Each sprung drive wheel of a small driverless carrier slides on two upright rods. A post beside each rod steadies the rods' upper ends. Heights count from the top of the floor plate, and sideways sizes from the post's axis.

- The post stands on a 6 mm steel floor plate.
- A flat bridge lies on its top at 169 mm, held by an M6 screw on the axis.
- A cable duct hangs on its outward side: an M5 screw at 119 mm, with the duct's spacer seated 15 mm from the axis.
- The sliding carrier passes 9 mm from the axis, on the side towards the rod.
- Worst loads at the top: 180 N across the vehicle, or 65 N along it.
- Indoor use; 1,200 a year.

The post is a short cantilever, loaded mainly across the vehicle, so its deep side should lie that way. I use 12 × 30 mm S235 flat bar, sawn to 169 mm. Bar needs no shaping, and mild steel welds readily to the floor plate.

Across the vehicle the foot sees 180 × 169/1,800 = 17 MPa. Along it, the thin way, it sees 65 × 169/720 = 15 MPa. The 12 mm thickness leaves 3 mm to the moving carrier. The 30 mm depth puts the outward face exactly where the duct's spacer seats.

Two blind threads finish it: M6, 15 mm deep, in the top for the bridge, and M5, 12 mm deep, in the outward face at 119 mm. With both threads in the solid bar, no nuts have to be held behind the post.

CAD program (CadQuery, mm):

```python
"""Tower post."""

import cadquery as cq

PLATE = 6
PITCH = {2.5: 0.45, 3: 0.5, 4: 0.7, 5: 0.8, 6: 1, 8: 1.25, 10: 1.5}
TAP_M6 = 15
CLEARANCE = 39
BED = CLEARANCE + PLATE
POST = (12, 30)
POST_TOP = 214
DUCT_Z = 150


def tapped_hole(body, plane, origin, d, depth):
    """Blind thread, drilled three pitches deeper."""
    return (
        body.copyWorkplane(cq.Workplane(plane, origin=origin))
        .circle(d / 2)
        .cutBlind(-depth)
        .copyWorkplane(cq.Workplane(plane, origin=origin))
        .circle((d - PITCH[d]) / 2)
        .cutBlind(-(depth + 3 * PITCH[d]))
    )


DUCT_SCREW_Z = DUCT_Z + 14

post = cq.Workplane("XY").box(*POST, POST_TOP - BED, centered=(True, True, False))
post = tapped_hole(post, "XY", (0, 0, POST_TOP - BED), 6, TAP_M6)
post = tapped_hole(post, "XZ", (0, -POST[1] / 2, DUCT_SCREW_Z - BED), 5, 12)

result = post
```
